Needed: 300 a year of the outer bearing for a vacuum arm that rocks on a pin in a clean-room wafer loader. It carries the pin where it leaves the hub, and takes the inward pull of the vacuum.

All distances are from the hub's outer face.
- Seat: a 6.2 mm H7 hole through a wall 2 mm thick.
- Pin: 3.98 mm across, hardened, rocking 4.1° each way. Its round journal ends 2 mm inside; from there on it is a smaller square, which doesn't touch the bore.
- Outside: the pin's collar, 5.5 mm across, has its face at 1.55 mm. The arm itself begins at 2 mm.
- Inside: a weight fixed to the pin has its face at 2.3 mm.
- Leave 0.05 mm free at each end.
- Loads: 0.3 N of steady thrust on the collar, and 200 N across the pin in a rare knock.
- Friction must be low, since weak springs centre the arm.
- Room: 10 mm diameter outside the hub.

Low friction at a light, steady thrust points to acetal, which runs on hardened steel and sheds little. Static has to drain by another path, as acetal insulates. In a knock the pin bears on 3.2 mm of the bore, from the chamfer at the flange to the end of the journal. The pressure is then 200 / (4 × 3.2) = 15.6 MPa, acceptable for a moment.

The neighbours give the lengths: a 1.5 mm flange outside and a 2.25 mm sleeve inside, each 0.05 mm short of the part it faces. The flange is 9 mm across, well beyond the 5.5 mm collar that bears on it. It also stops the bush from being drawn into the hub by the vacuum.

The sleeve is 6.26 mm, a 0.06 mm press, more than a metal bush would get because the plastic relaxes. Seat and bore are turned in one chucking so that they share an axis. The 4 mm bore is reamed once more after pressing. Chamfers of 0.3 mm lead the sleeve into the hub and the pin into the bore.

CAD program (build123d, mm):

```python
"""Flange bush. Along z, with the flange's seating face on z = 0. Besides its press, it is caught between the cheek and the pin's collar."""

from build123d import *

CHEEK_X = 17.5
EDGE = 0.3  # edge breaks and lead-ins
CHEEK_SEAT_D = 6.2
BORE_D = 4
ACETAL_PRESS = 0.06
END_PLAY = 0.05  # set with a feeler before the counterweight's screw is tightened
FLANGE_D, FLANGE_T = 9, 1.5
WEIGHT_X = 9.4
WEIGHT_W = 5.8
FLANGE_BUSH_L = CHEEK_X - WEIGHT_X - WEIGHT_W - END_PLAY


def corners(sketch, points):
    return [sketch.vertices().sort_by_distance((*point, 0))[0] for point in points]


r, seat = BORE_D / 2, (CHEEK_SEAT_D + ACETAL_PRESS) / 2
with BuildPart() as bush:
    with BuildSketch(Plane.XZ) as section:
        Polygon((r, -FLANGE_BUSH_L), (seat, -FLANGE_BUSH_L), (seat, 0), (FLANGE_D / 2, 0), (FLANGE_D / 2, FLANGE_T), (r, FLANGE_T), align=None)
        chamfer(corners(section, [(seat, -FLANGE_BUSH_L), (r, FLANGE_T)]), EDGE)
    revolve(axis=Axis.Z)

result = bush.part
```
